This is the neck of a bolted toy robot, 50,000 a year. It turns on one upright M3 screw, and its seat on the torso is the datum. The face piece above has inner sides 28.5 mm apart, with an M3 screw through each 10.5 mm above the seat, and its lower edge is 5.7 mm above the seat. The neck screw is driven from above through the open head; its own head is 5.6 mm across and 2.4 mm high. A child can twist the head with 0.1 N·m or push it fore and aft with 0.175 N·m at the seat. Indoor play, from age six.

The driver must reach the neck screw from above, so the middle has to stay open. A U with its flanges upward does that, and its flanges nest inside the face piece at 28.5 mm outside width.

The flange holes are 10.5 mm above the seat and 4 mm in diameter. The single web hole is 3.3 mm, so the head turns with 0.3 mm of play. Above the 0.76 mm web the screw head tops out at 3.2 mm, 2.5 mm below the face.

A fore-and-aft push twists each half of the web by 88 N·mm. On the 6.3 mm of metal beside the hole that is about 70 MPa of shear, less than half of what stainless steel 430 bears before yielding. The bracket is stamped and bent from coil in one die and tumbled to take off the burrs.

The model, in CadQuery:

```python
"""Neck bracket."""

import cadquery as cq

PITCH = 10
HOLE = 4
FIT = 3.3  # a hole that turns on its screw or keys a piece on it; it lies under the head or nut
WIDTH = 9.6  # of every strip and bracket
T = 0.76  # all strips and brackets
BEND_R = 0.8
FACE_BRACKET = (30, 6.5, [HOLE], [HOLE] * 3)
NECK_BRACKET = (FACE_BRACKET[0] - 2 * T, 10.5, [HOLE], [FIT])  # nests in a face bracket


def row(count):
    """Places of so many holes on the pitch, centred on 0."""
    return [(k - (count - 1) / 2) * PITCH for k in range(count)]


def u_bracket(width, first, flange_holes, web_holes):
    """The web lies on z = 0 along x, and both flanges stand up."""
    last = first + (len(flange_holes) - 1) * PITCH
    height = last + WIDTH / 2
    inside = (
        cq.Workplane("XY", origin=(0, 0, T))
        .box(width - 2 * T, WIDTH, height, centered=(True, True, False))
        .edges("|Y and <Z")
        .fillet(BEND_R)
    )
    outline = (
        cq.Workplane("YZ")
        .slot2D(2 * last + WIDTH, WIDTH, 90)
        .extrude(width, both=True)
    )
    bracket = (
        cq.Workplane("XY")
        .box(width, WIDTH, height, centered=(True, True, False))
        .edges("|Y and <Z")
        .fillet(BEND_R + T)
        .cut(inside)
        .intersect(outline)
    )
    for k, hole in enumerate(flange_holes):
        bracket = bracket.cut(
            cq.Workplane("YZ")
            .center(0, first + k * PITCH)
            .circle(hole / 2)
            .extrude(width, both=True)
        )
    for x, hole in zip(row(len(web_holes)), web_holes):
        bracket = bracket.cut(cq.Workplane("XY").center(x, 0).circle(hole / 2).extrude(T))
    return bracket


result = u_bracket(*NECK_BRACKET)
```
